Inside a robot's can-shaped head, 130 mm wide within its wall, a 72 g stereo camera has to look forward and 20 degrees down. With the datum in the middle of the head's underside and y pointing back, the middle of the camera's rear face is at y = -15.5, z = 78.6 and has two M3 threads 45 mm apart across the head; the head's floor is at z = 3, where two of the M4 screws that hold the head to its neck stand at x = ±27.5, y = 27.5 and can clamp something more. Sixty are needed a year, for indoor use.

One strip can do this with one bend: a foot on the floor and an upright that leans forward 20 degrees. It is cut by laser from 2 mm 5052, which takes a bend of 2 mm inner radius without cracking, and then tumbled.

The strip is 70 mm wide, which covers both M4 screws with 7.5 mm beyond their centres. The foot ends at y = 35. The two neck screws clamp it, so it needs no fixings of its own. The upright runs 7 mm past the camera's screws, which come from behind.

The load is small. Even ten times the camera's weight, 7 N at 76 mm above the floor, gives 7 × 76 / (70 × 2² / 6) = 11 MPa at the bend. The camera's angle depends on the bend alone, so that is the dimension to check.

CAD program (build123d, mm):

```python
"""Camera bracket."""

import math
from build123d import *

CLEAR = {2: 2.4, 2.5: 2.9, 3: 3.4, 4: 4.5, 5: 5.5, 6: 6.6}
COUNTERBORE = {2: 4.4, 2.5: 5, 3: 6.2, 4: 8, 5: 9.5, 6: 11}
NECK_BOLTS = [(27.5, 27.5), (-27.5, 27.5), (-27.5, -27.5), (27.5, -27.5)]
HEAD_FLOOR = 3
CAMERA, CAMERA_SCREWS, BRACKET_T, BRACKET_W = (90, 25, 25), 45, 2, 35
CAMERA_FACE, CAMERA_TILT = (-39, 70), 20  # y and z of the middle of the camera's front face; degrees that it looks down


def sin(angle):
    return math.sin(math.radians(angle))


def cos(angle):
    return math.cos(math.radians(angle))


def across_x(x):
    """The plane at x, in which a sketch has y and z."""
    return Plane.YZ.offset(x)


def across_z(z):
    return Plane.XY.offset(z)


def outline(points):
    """A sketch through corners (u, v), or (u, v, radius) where they are rounded."""
    clockwise = sum(a[0] * b[1] - a[1] * b[0] for a, b in zip(points, [*points[1:], points[0]])) < 0
    with BuildSketch() as sketch:
        Polygon(*[p[:2] for p in (points[::-1] if clockwise else points)], align=None)
        for u, v, radius in (p for p in points if len(p) == 3):
            fillet(sketch.vertices().sort_by_distance((u, v, 0))[0], radius)
    return sketch.sketch


def discs(diameter, spots=((0, 0),)):
    with BuildSketch() as sketch:
        with Locations(*spots):
            Circle(diameter / 2)
    return sketch.sketch


def pad(sketch, across, start, end, mode=Mode.ADD):
    """Extrudes a sketch along x, y or z from start to end."""
    extrude(across(start) * sketch, amount=abs(end - start), dir=across(end).origin - across(start).origin, mode=mode)


def pocket(sketch, across, start, end):
    pad(sketch, across, start, end, Mode.SUBTRACT)


def spun(profile):
    """A solid of revolution about z, through (diameter, z), or (diameter, z, chamfer), or (diameter, z, -radius)."""
    with BuildPart() as solid:
        with BuildSketch(Plane.XZ) as section:
            Polygon(*[(p[0] / 2, p[1]) for p in profile], align=None)
            for d, z, size in (p for p in profile if len(p) == 3):
                corner = section.vertices().sort_by_distance((d / 2, z, 0))[0]
                chamfer(corner, size) if size > 0 else fillet(corner, -size)
        revolve(axis=Axis.Z)
    return solid.part


def bore(steps, places, chamfered=0):
    """Stepped holes, (diameter, depth) from the mouth down, along -z of each place."""
    profile, top = [(0, 0)], 0
    for d, depth in steps:
        profile += [(d, -top), (d, -depth)]
        top = depth
    if chamfered:
        profile[1:2] = [(steps[0][0] + 2 * chamfered, 0), (steps[0][0], -chamfered)]
    tool = spun([*profile, (0, -top)])
    add([place * tool for place in places], mode=Mode.SUBTRACT)


def clear(thread, depth, places, sunk=0):
    """Clearance holes, counterbored by sunk."""
    bore([(COUNTERBORE[thread], sunk)] * bool(sunk) + [(CLEAR[thread], depth)], places)


def on(frame, spots, z=0, flip=False):
    """Places at spots of a frame's plane, facing its +z, or its -z if flipped."""
    return [frame * Pos(u, v, z) * Rot(180 * flip, 0, 0) for u, v in spots]


def facing(point, normal, x_dir=None):
    return Location(Plane(origin=point, z_dir=normal, x_dir=x_dir))


def point(frame, *at):
    return (frame * Pos(*at)).position


X = Vector(1, 0, 0)
CAMERA_VIEW = Vector(0, -cos(CAMERA_TILT), -sin(CAMERA_TILT))
CAMERA_AT = facing(Vector(0, *CAMERA_FACE) - CAMERA[2] * CAMERA_VIEW, CAMERA_VIEW, X)
CAMERA_SPOTS = [(CAMERA_SCREWS / 2, 0), (-CAMERA_SCREWS / 2, 0)]
BRACKET_TOP, BRACKET_END = 7, 35  # beyond the camera's screws; the foot's end
BRACKET_CORNER = CAMERA_AT.position.Y + (CAMERA_AT.position.Z - HEAD_FLOOR) * sin(CAMERA_TILT) / cos(CAMERA_TILT)

t, heel = BRACKET_T, BRACKET_CORNER + BRACKET_T * math.tan(math.radians(45 - CAMERA_TILT / 2))
front, back = (tuple(point(CAMERA_AT, 0, BRACKET_TOP, depth))[1:] for depth in (0, -t))
with BuildPart() as bracket:
    pad(outline([front, (BRACKET_CORNER, HEAD_FLOOR, 2 * t), (BRACKET_END, HEAD_FLOOR), (BRACKET_END, HEAD_FLOOR + t), (heel, HEAD_FLOOR + t, t), back]), across_x, -BRACKET_W, BRACKET_W)
    pocket(discs(CLEAR[4], NECK_BOLTS[:2]), across_z, 0, HEAD_FLOOR + t)
    clear(3, t, on(CAMERA_AT, CAMERA_SPOTS))

result = bracket.part
```
